The mower's computing module gives off 4 W inside a sealed housing with no fan. Please design the piece that carries it and spreads its heat into the housing's air.

Datum: the middle of the piece, at the top of the four plastic bosses it stands on. The bosses rise 10 mm from the housing's floor, take 2.9 mm screws and stand 24 mm fore and aft and 54 mm to each side. The module lies on top, 56 x 92 mm with the long side across the mower. It has M3 threads in its base, 22 mm fore and aft and 36 mm to each side.

Room: 34 mm ahead, 40 mm behind, 85 mm to each side. Cables cross 18 mm above the bosses. We need 100,000 a year.

Still air takes heat away slowly, so area counts more than thickness. I use a 64 x 132 mm plate of 2 mm aluminium 5052-H32 with a wing folded up along each short edge. Plate and wings offer about 0.015 m² to the air beyond what the module covers, and the module's own top adds 0.005 m². Bare aluminium hardly radiates, so it sheds only about 5 W/m²K here. 4 W then warms the piece by about 4 / (5 x 0.020) = 40 K over the housing's air. The module must bear that on the hottest day; if it can't, black anodising brings plate and wings to about 10 W/m²K, and the rise down to about 4 / (10 x 0.015 + 5 x 0.005) = 23 K.

The wings end 16 mm up, 2 mm under the cables. They stand clear of the module, whose screws go in from below.

At this volume a progressive die pierces, folds and parts off the piece. That asks for one thickness and plain bends, here with an inside radius of 2 mm, which 5052-H32 takes without cracking. All eight holes are 3.4 mm, so one punch size does for both screws.

CAD program (CadQuery, mm):

```python
"""Heat spreader."""

import cadquery as cq

SPREADER = (64, 132, 16, 2)
SPREADER_HOLES = [(-24, 54), (24, 54)]
COMPUTER_HOLES = [(-22, 36), (22, 36)]


def pairs(points):
    """Each point on the left and on the right side."""
    return [(x, side * y) for x, y in points for side in (-1, 1)]


length, width, wing, t = SPREADER
channel = (
    cq.Workplane("XY", origin=(0, 0, t))
    .box(length, width - 2 * t, wing, centered=(True, True, False))
    .edges("|X and <Z")
    .fillet(t)
)
spreader = (
    cq.Workplane("XY")
    .box(length, width, wing, centered=(True, True, False))
    .edges("|X and <Z")
    .fillet(2 * t)
    .cut(channel)
    .faces("<Z")
    .workplane(origin=(0, 0, 0))
    .pushPoints(pairs(SPREADER_HOLES + COMPUTER_HOLES))
    .hole(3.4)
)

result = spreader
```
